This piece guides a drone's battery onto its plug and holds both. The pack is 45 wide, 24 high and 136 long, weighs 286 g and slides in from the tail. Because it is lithium, the tray must meet UL 94 V-0.

Datum: floor under the aircraft's centre; x left, y aft, z up, mm. The pack's front end stops at y −36. The plug's flange, 34 wide, 16 high and 3 thick, fills y −41 to −38, centred at z 135. Its 16 x 8 nose points aft. Every battery change pushes the plug forward and pulls it aft.

The hull carries the tray at z 121.5, on two ribs at x ±12 and four M3 inserts at (±27.4, ±39). A frame bears down at z 151.5, and its long screws run through to those inserts. Ribs under the frame hold the plug down at z 143.1 and the pack at z 147.4, and a door in the tail shuts behind the pack. Arm roots leave 27 either side of centre beyond y ±45, and ribs of the hull leave 25.5 at y 71 to 81, up to z 125. For a 4 g landing, allow the whole aircraft's 55 N on the tray. We build 20,000 a year.

V-0 decides the grade: flame-retardant PC-ABS, moulded with a 1.5 mm floor. The draft thins the walls to about 1.2 mm at the top, and a UL 94 class holds only down to its listed thickness, so the grade must be listed V-0 at 1.0 mm or thinner.

The bay is 45.8 mm wide at the floor, 0.4 mm clear of the pack on each side. Its side walls are 1.9 mm thick at the root and thin upward with the draft, so the mould pulls straight. They stay within 25 mm of centre, clear of the arm roots and of the hull's ribs. The floor's rear edge drops 0.4 mm over 6 mm to lead the pack in.

Two pairs of cross walls stand 3.2 mm apart at the root, and 3.3 to 3.7 mm where the flange sits. They trap the 3 mm flange, so they take both the push and the pull of a battery change. The slot keeps square corners for the flange to seat. Low ribs carry the flange from below and taller ones hold its ends.

Four 6.6 mm tubes run the full 30 mm height. The frame's screws clamp these tubes and do not bend the walls. Three rounded windows open the floor under the pack.

The model, in build123d:

```python
"""Battery tray. The bay takes a 136 x 45 x 24 pack; the slot at its front takes the flange of an XT60E-M plug, and keeps square corners for it."""

import math
from build123d import *

WALL = 1.5
FINE_DRAFT = 0.6
INSIDE_R = WALL / 2
M3_CLEAR = 3.4
SIDES = (1, -1)


def tan(degrees):
    return math.tan(math.radians(degrees))


def both(*points):
    """The points and their mirror images across the centre plane."""
    return [(s * p[0], *p[1:]) for p in points for s in SIDES]


ARM_TOP = 151.5
PACK, PACK_FRONT, PACK_PLAY = (45, 136, 24), -36, 0.4
TRAY_Z, BAY_X, TRAY_BACK, TRAY_SCREWS, TRAY_TUBE = 121.5, PACK[0] / 2 + PACK_PLAY, 106, both((27.4, -39), (27.4, 39)), 6.6
TRAY_WALLS, TRAY_CORNER = (1.9, 1.8), 1  # the side walls and the two cross walls at their roots, and the radius between them
TRAY_RAMP = (6, 0.4)
PLUG_BODY, PLUG_FLANGE, PLUG_Z = (16, 8), (34, 3, 16), 135  # XT60E-M panel plug
PLUG_BACK = PACK_FRONT - 2 - PLUG_FLANGE[1]


def rod(root, tip, d, draft=0.0):
    """A boss, pin or hole: d across at its tip, wider by its draft toward its root."""
    way = Vector(tip) - Vector(root)
    plane = Plane(root, z_dir=way)
    return Solid.make_cone(d / 2 + way.length * tan(draft), d / 2, way.length, plane) if draft else Solid.make_cylinder(d / 2, way.length, plane)


def post(at, root, tip, d, draft=0.0):
    return rod((*at, root), (*at, tip), d, draft)


def rib(xs, ys, root, tip, draft=FINE_DRAFT, plane=Plane.XY):
    """A rib or pad with these limits at its tip, wider by its draft toward its root."""
    (x0, x1), (y0, y1) = sorted(xs), sorted(ys)
    rings = [Wire.make_polygon([(x0 - m, y0 - m, z), (x1 + m, y0 - m, z), (x1 + m, y1 + m, z), (x0 - m, y1 + m, z)]) for z, m in ((root, abs(tip - root) * tan(draft)), (tip, 0))]
    return Solid.make_loft([plane * ring for ring in rings], ruled=True)


def span(size, centre=0):
    return centre - size / 2, centre + size / 2


def across(outline, half):
    """An outline of y, z drawn across the aircraft."""
    return Solid.extrude(Face(Wire.make_polygon([(-half, y, z) for y, z in outline])), (2 * half, 0, 0))


(side, cross), floor, front, t = TRAY_WALLS, TRAY_Z + WALL, PLUG_BACK - 3.5, 1.3
plug_foot = PLUG_Z - PLUG_FLANGE[2] / 2
with BuildPart() as tray:
    with BuildSketch(Plane.XY.offset(TRAY_Z)) as walls:
        with Locations((BAY_X, front - 1)):
            Rectangle(side, TRAY_BACK - front + 2, align=Align.MIN)
        for gap, y in ((0.2, PACK_FRONT), (2.7, PLUG_BACK)):
            with Locations((BAY_X, y - 0.05)):
                Rectangle(BAY_X - PLUG_BODY[0] / 2 - gap, cross, align=Align.MAX)
        fillet(walls.vertices().filter_by(lambda v: abs(v.X - BAY_X) < 0.1 and front < v.Y < 0), TRAY_CORNER)
        mirror(about=Plane.YZ)
    extrude(amount=ARM_TOP - TRAY_Z, taper=FINE_DRAFT)
    with BuildSketch(Plane.XY.offset(TRAY_Z)):
        with Locations((0, front)):
            Rectangle(2 * BAY_X + side, TRAY_BACK - front, align=(Align.CENTER, Align.MIN))
    extrude(amount=WALL)
    fillet(tray.edges(Select.NEW).filter_by_position(Axis.Z, floor - 0.1, floor + 0.1), INSIDE_R)
    add(rib(span(100), (front + 0.4, TRAY_BACK - 0.4), TRAY_Z - 1, ARM_TOP + 1), mode=Mode.INTERSECT)
    add(rib(span(2 * BAY_X - 3), (front, 0), ARM_TOP + 1, ARM_TOP - 6), mode=Mode.SUBTRACT)
    for s in SIDES:
        add(rib(span(t, s * (PLUG_FLANGE[0] / 2 + 1)), (PLUG_BACK - 1, PACK_FRONT - 0.6), TRAY_Z, ARM_TOP - 6))
        add(rib(span(t, s * PLUG_BODY[0] * 0.8), (PLUG_BACK - 1, PACK_FRONT - 0.6), TRAY_Z, plug_foot))
    add(across([(TRAY_BACK - TRAY_RAMP[0], floor), (TRAY_BACK + TRAY_RAMP[0], floor - 2 * TRAY_RAMP[1]), (TRAY_BACK + TRAY_RAMP[0], floor)], BAY_X - 1), mode=Mode.SUBTRACT)
    add([post(at, TRAY_Z, ARM_TOP, TRAY_TUBE, FINE_DRAFT) for at in TRAY_SCREWS])
    fillet(tray.edges(Select.NEW).filter_by(lambda edge: edge.length > TRAY_TUBE), INSIDE_R)
    add([post(at, root, (TRAY_Z + ARM_TOP) / 2, M3_CLEAR, FINE_DRAFT) for at in TRAY_SCREWS for root in (TRAY_Z, ARM_TOP)], mode=Mode.SUBTRACT)
    with BuildSketch(Plane.XY.offset(TRAY_Z)):
        with Locations((0, PACK_FRONT + PACK[1] / 2)), GridLocations(0, 42, 1, 3):
            RectangleRounded(18, 30, 5)
    extrude(amount=WALL, mode=Mode.SUBTRACT)

result = tray.part
```
